Design the guard that keeps the four 90 mm propellers of a filming drone off people and walls, and leads air into them from above. Take the lower ends of seven 6 mm posts as z = 0: they stand at (±16, -93), (±47, 0), (0, ±35.5) and (0, 85.5), and an M3 screw comes up through the guard into each. Feet press from below at z = -10.5 under the posts at (±47, 0) and (0, ±35.5). The propellers turn about (±56, ±53.5), with their tips between z = -4.6 and -7.6. The whole must lie in a 250 mm square bay, survive knocks against door frames, and stay light; 1,000 are needed a year, and walls under 1 mm do not fill in our moulds.

Knocks and low mass point to thin polycarbonate, and 1,000 a year carries one injection mould. Making all four rings in one piece lets the front and rear lips on each side merge, so the guard measures 219.8 x 214.8 mm.

Each ring has a 1.4 mm wall and a bore of about 94.4 mm, which leaves 2.2 mm at the blade tips. It reaches from z = -10.5 to 0.7, beyond the tips on both sides. The top flares out with a 6 mm radius to lead the air in.

Curved webs and straight ribs, 1.3 mm thick at the top and just over 1 mm at the bottom, join the rings to seven bosses of 6.2 mm. The bosses are 10.5 mm high, to fill the space between posts and feet. Where a lip rises over a boss it is cut back, so that the post sits flat.

Walls are drafted by 0.75° and nothing is undercut, so the mould needs no slides. A small flat on each lip takes a gate.

The model, in CadQuery:

```python
"""Propeller guard. Here z = 0 is its underside, 10.5 below the posts' lower ends."""

from math import acos, atan2, cos, degrees, radians, sin, tan
import cadquery as cq

MOTOR_X, MOTOR_Y = 56, 53.5
NOSE_X, NOSE_Y, SIDE_X, MIDDLE_Y, TAIL_Y = 16, -93, 47, 35.5, 85.5
NOSE_POSTS = [(NOSE_X, NOSE_Y), (-NOSE_X, NOSE_Y)]
SIDE_POSTS = [(SIDE_X, 0), (-SIDE_X, 0)]
MIDDLE_POSTS = [(0, MIDDLE_Y), (0, -MIDDLE_Y)]
TAIL_POST = (0, TAIL_Y)
POSTS = [*NOSE_POSTS, *SIDE_POSTS, *MIDDLE_POSTS, TAIL_POST]
MOTOR_PLACES = [(MOTOR_X, -MOTOR_Y), (-MOTOR_X, -MOTOR_Y), (-MOTOR_X, MOTOR_Y), (MOTOR_X, MOTOR_Y)]
GUARD_H = 10.5
BORE_R, WALL, FLARE_R, DRAFT, WEB_T, BOSS_D, WEDGE = 47.2, 1.4, 6, 0.75, 1.3, 6.2, 1.1
GATE_PAD, BOSS_HOLE_D = (1.3, 3), 3.4
SIDE_WEB_X, NOSE_WEB_Y, TAIL_WEB_Y, SIDE_RIB_X, RIB_SPREAD, TAIL_RIB_Y = 86.5, -96, 87.8, 61, 1.7, 83.8
STANDOFF_D = 6


def polar(r, angle):
    return cq.Vector(r * cos(radians(angle)), r * sin(radians(angle)))


FLARE_AT = (BORE_R + FLARE_R, GUARD_H - FLARE_R + WALL / 2)  # centre of the bell mouth's curve


def flare(r, angle):
    return FLARE_AT[0] - r * cos(radians(angle)), FLARE_AT[1] + r * sin(radians(angle))


def ring_core(depth):
    """The room in a guard ring, reaching depth into its wall."""
    r = FLARE_R - depth
    return (
        cq.Workplane("XZ")
        .moveTo(*flare(r, 0))
        .threePointArc(flare(r, 45), flare(r, 90))
        .lineTo(FLARE_AT[0], GUARD_H + 2)
        .lineTo(0, GUARD_H + 2)
        .lineTo(0, 0)
        .lineTo(BORE_R + depth, 0)
        .close()
        .revolve(360, (0, 0, 0), (0, 1, 0))
    )


def guard_ring():
    lean = FLARE_AT[1] * tan(radians(DRAFT))
    inner, outer = FLARE_R, FLARE_R - WALL
    return (
        cq.Workplane("XZ")
        .moveTo(*flare(inner, 0))
        .threePointArc(flare(inner, 45), flare(inner, 90))
        .threePointArc((FLARE_AT[0] + WALL / 2, GUARD_H), flare(outer, 90))
        .threePointArc(flare(outer, 45), flare(outer, 0))
        .lineTo(BORE_R + WALL - lean, 0)
        .lineTo(BORE_R - lean, 0)
        .close()
        .revolve(360, (0, 0, 0), (0, 1, 0))
    )


def bridge(half, apex, inset, z):
    """Outline at z of a hollow-curved web between two rings at x = +-half, with its outer face at y = apex; the wedges at its ends are filled."""
    r = BORE_R + WALL - 0.3
    rho = (half ** 2 + apex ** 2 - r ** 2) / (2 * (r - apex))
    centre, ring, span, inner = cq.Vector(0, apex + rho), cq.Vector(half, 0), r + rho, rho + WEB_T
    toward = degrees(atan2(ring.y - centre.y, ring.x))
    short = degrees(acos((span ** 2 + inner ** 2 - (BORE_R + WALL + WEDGE) ** 2) / (2 * span * inner)) - inset / inner)
    touch, wedge = centre + polar(rho + inset, toward), centre + polar(inner - inset, toward - short)
    ends = [touch, *(ring + (p - ring).normalized() * (BORE_R - 2) for p in (touch, wedge)), wedge]
    right = [(p.x, p.y) for p in ends]
    left = [(-x, y) for x, y in right]
    return (
        cq.Workplane("XY", origin=(0, 0, z))
        .moveTo(*right[0])
        .threePointArc((0, apex - inset), left[0])
        .lineTo(*left[1])
        .lineTo(*left[2])
        .lineTo(*left[3])
        .threePointArc((0, apex - WEB_T + inset), right[3])
        .lineTo(*right[2])
        .lineTo(*right[1])
        .close()
        .val()
    )


lean = GUARD_H * tan(radians(DRAFT))
webs = [((s * MOTOR_X, 0), -s * 90, MOTOR_Y, SIDE_WEB_X - MOTOR_X) for s in (1, -1)]  # place, direction, half the span, apex
webs += [((0, MOTOR_Y), 0, MOTOR_X, TAIL_WEB_Y - MOTOR_Y), ((0, -MOTOR_Y), 180, MOTOR_X, -NOSE_WEB_Y - MOTOR_Y)]
ribs = [((s * x, 0), 16, 90) for s in (1, -1) for x in (SIDE_X - RIB_SPREAD, SIDE_X + RIB_SPREAD, SIDE_RIB_X)]  # middle, length, direction
ribs += [((0, s * MIDDLE_Y + dy), 28, 0) for s in (1, -1) for dy in (RIB_SPREAD, -RIB_SPREAD)]
ribs += [((0, TAIL_RIB_Y), 40, 0), ((0, NOSE_Y + 1), 2 * NOSE_X, 0), *(((x * 1.25, y + 4), 9, 45 if x > 0 else 135) for x, y in NOSE_POSTS)]

guard = cq.Workplane("XY")
for (x, y), direction, half, apex in webs:
    web = cq.Solid.makeLoft([bridge(half, apex, lean, 0), bridge(half, apex, 0, GUARD_H)], True)
    guard = guard.union(cq.Workplane(obj=web.moved(cq.Location((x, y, 0), (0, 0, 1), direction))))
for (x, y), length, direction in ribs:
    rib = (
        cq.Workplane("XY")
        .rect(length - 2 * lean, WEB_T - 2 * lean)
        .workplane(offset=GUARD_H)
        .rect(length, WEB_T)
        .loft(ruled=True)
    )
    guard = guard.union(rib.rotate((0, 0, 0), (0, 0, 1), direction).translate((x, y, 0)))

# the roof of the nose beam
roof = cq.Workplane("XY").box(2 * NOSE_X, 3, WEB_T, centered=(True, True, False))
guard = guard.union(roof.translate((0, NOSE_Y - 0.8, GUARD_H - WEB_T)))

core, ring = ring_core(0.35), guard_ring()
for x, y in MOTOR_PLACES:
    guard = guard.cut(core.translate((x, y, 0)))
for x, y in MOTOR_PLACES:
    guard = guard.union(ring.translate((x, y, 0)))

# flats for the gates, on top of each lip where it is nearest the middle
pad = (
    cq.Workplane("XY")
    .box(*GATE_PAD, WALL / 2, centered=(False, True, False))
    .translate((-FLARE_AT[0] - WALL / 2 + 0.05, 0, GUARD_H))
)
for x, y in MOTOR_PLACES:
    guard = guard.union(pad.rotate((0, 0, 0), (0, 0, 1), degrees(atan2(y, x))).translate((x, y, 0)))

boss = cq.Workplane(obj=cq.Solid.makeCone(BOSS_D / 2 - lean, BOSS_D / 2, GUARD_H))
boss_hole = cq.Workplane(obj=cq.Solid.makeCone(BOSS_HOLE_D / 2 + lean, BOSS_HOLE_D / 2, GUARD_H))
for x, y in POSTS:
    guard = guard.union(boss.translate((x, y, 0)))
for x, y in POSTS:
    guard = guard.cut(boss_hole.translate((x, y, 0)))
standoffs = cq.Workplane("XY", origin=(0, 0, GUARD_H)).pushPoints(POSTS).circle((STANDOFF_D + 0.6) / 2).extrude(1)
guard = guard.cut(standoffs, clean=False)

result = guard
```
